- Seals the floor opening of a robot's base against splashes and hose water; IP65 is wanted.
- Datum: the base's vertical axis, x forward.
- The opening is an arc of radius 78 about the axis, running into a tail. The tail's sides lie at y = ±59 and its end at x = −138. Its rear corners have radius 8; the hollow corners where it meets the arc have radius 16, centred at (−62, ±75).
- Round the opening runs a rebate 3.5 mm wide and 1.3 mm deep.
- A flat steel plate, 2 mm thick, closes on the metal outside the rebate. Seven M4 screws hold it, their centres at least 4 mm outside the rebate and at most 116 mm apart.
- The plate comes off for service.
- 1,000 a year.

The plate seats metal to metal, so the rebate alone decides how far the seal is squeezed. I choose closed-cell sponge 2 mm thick: in the 1.3 mm depth it gives up 0.7 mm, or 35%. Closed cells keep water from soaking through, and soft sponge doesn't bow a 2 mm plate between its screws.

The frame follows the opening's edge and is 3.2 mm wide. That leaves 0.3 mm to the rebate's outer wall, so it drops in without buckling. It needs no screw holes, because the screws lie outside the rebate.

A steel-rule die cuts the whole outline in one stroke. The frame stays in one piece, without a joint that could leak.

The model, in FreeCAD:

```python
"""Bottom gasket."""

import math
import FreeCAD as App
import Part
from FreeCAD import Vector


def tangents(circles):
    """For each circle (x, y, radius), the direction square to the string that runs on to the next one."""
    pairs = zip(circles, [*circles[1:], circles[0]])
    return [math.atan2(y1 - y0, x1 - x0) - math.acos((r0 - r1) / math.hypot(x1 - x0, y1 - y0)) for (x0, y0, r0), (x1, y1, r1) in pairs]


def outline(circles, grow=0):
    """The face inside a string laid anticlockwise round circles (x, y, radius); a negative radius is a hollow corner."""
    angles, arcs = tangents(circles), []
    for (x, y, r), start, end in zip(circles, [angles[-1], *angles], angles):
        sweep = (end - start) % math.tau - (math.tau if r < 0 else 0)
        arcs.append([Vector(x + (r + grow) * math.cos(a), y + (r + grow) * math.sin(a), 0) for a in (start, start + sweep / 2, end)])
    edges = []
    for arc, following in zip(arcs, [*arcs[1:], arcs[0]]):
        edges.append(Part.Arc(*arc).toShape())
        edges.append(Part.makeLine(arc[2], following[0]))
    return Part.Face(Part.Wire(edges))


GASKET = 2
GASKET_STEP = 3.5
FLOOR_OPENING = ((0, 0, 78), (-62, 75, -16), (-130, 51, 8), (-130, -51, 8), (-62, -75, -16))
opening = FLOOR_OPENING

up = Vector(0, 0, GASKET)
result = outline(opening, GASKET_STEP - 0.3).extrude(up).cut(outline(opening).extrude(up))
Part.show(result)
```
